The rotor core of a six-pole motor is a stack of 192 equal sheets, 96 mm long in all. This is the sheet; 576,000 are needed a year.

From the shaft's axis, with the key at 0°:
- The shaft's seat is 36.05 mm across and the core must grip it.
- The key is 10 mm wide and its top stands at radius 21 mm.
- Magnets with an inner radius of 34 mm are glued round the outside and need a thin, even glue line.
- End plates clamp the stack with three 4 mm rivets on a 56 mm circle, at 60, 180 and 300°.

Each pole sends 2.25 mWb through the core, half to either side. The motor turns at up to 4,000 rpm, with a narrow air gap over the magnets.

96 mm over 192 sheets makes each one 0.5 mm, a stock thickness of electrical steel; M400-50A carries the flux easily. The narrowest way for it is past a rivet hole, where 11.85 mm of steel remains: 0.00225 / 2 / (0.01185 × 0.096) = 1.0 T, well short of saturation.

The narrow air gap makes concentricity the main demand. One stroke of a compound die cuts bore, keyway, rivet holes and outline together, and the volume pays for that die.

The outside is 67.9 mm, leaving 0.05 mm for glue under the magnets. The bore is 36 mm, held to −0.045/+0.025, so it is always tight on the 36.05 mm seat. The keyway is 10.1 mm wide and reaches radius 21.3 mm: the key's top stays 0.3 mm clear, and the bore alone centres the core. Rivet holes are 4.1 mm.

The model, in FreeCAD:

```python
"""Rotor lamination."""

from math import cos, radians, sin

import FreeCAD as App
import Part
from FreeCAD import Vector

CORE_KEY = (10, 8, 80, 5)
CORE_SEAT_D = 36
SHEET_T = 0.5
CORE_D = 68
GLUE_GAP = 0.05
SHEET_D = CORE_D - 2 * GLUE_GAP
RIVET_D, RIVET_CIRCLE, RIVETS = 4, 56, 3


def polar(radius, angle):
    return Vector(radius * cos(radians(angle)), radius * sin(radians(angle)), 0)


def circle_of(diameter, count, start=0):
    return [polar(diameter / 2, start + k * 360 / count) for k in range(count)]


RIVET_HOLES = circle_of(RIVET_CIRCLE, RIVETS, 60)

lamination = Part.makeCylinder(SHEET_D / 2, SHEET_T)
lamination = lamination.cut(Part.makeCylinder(CORE_SEAT_D / 2, SHEET_T))

key_length = CORE_SEAT_D / 2 + CORE_KEY[1] - CORE_KEY[3] + 0.3
key_width = CORE_KEY[0] + 0.1
keyway = Part.makeBox(key_length, key_width, SHEET_T, Vector(0, -key_width / 2, 0))
upright_edges = [e for e in keyway.Edges if e.BoundBox.ZLength > SHEET_T / 2]
keyway = keyway.makeFillet(0.4, upright_edges)
lamination = lamination.cut(keyway)

for position in RIVET_HOLES:
    lamination = lamination.cut(Part.makeCylinder((RIVET_D + 0.1) / 2, SHEET_T, position))

result = lamination.removeSplitter()
Part.show(result)
```
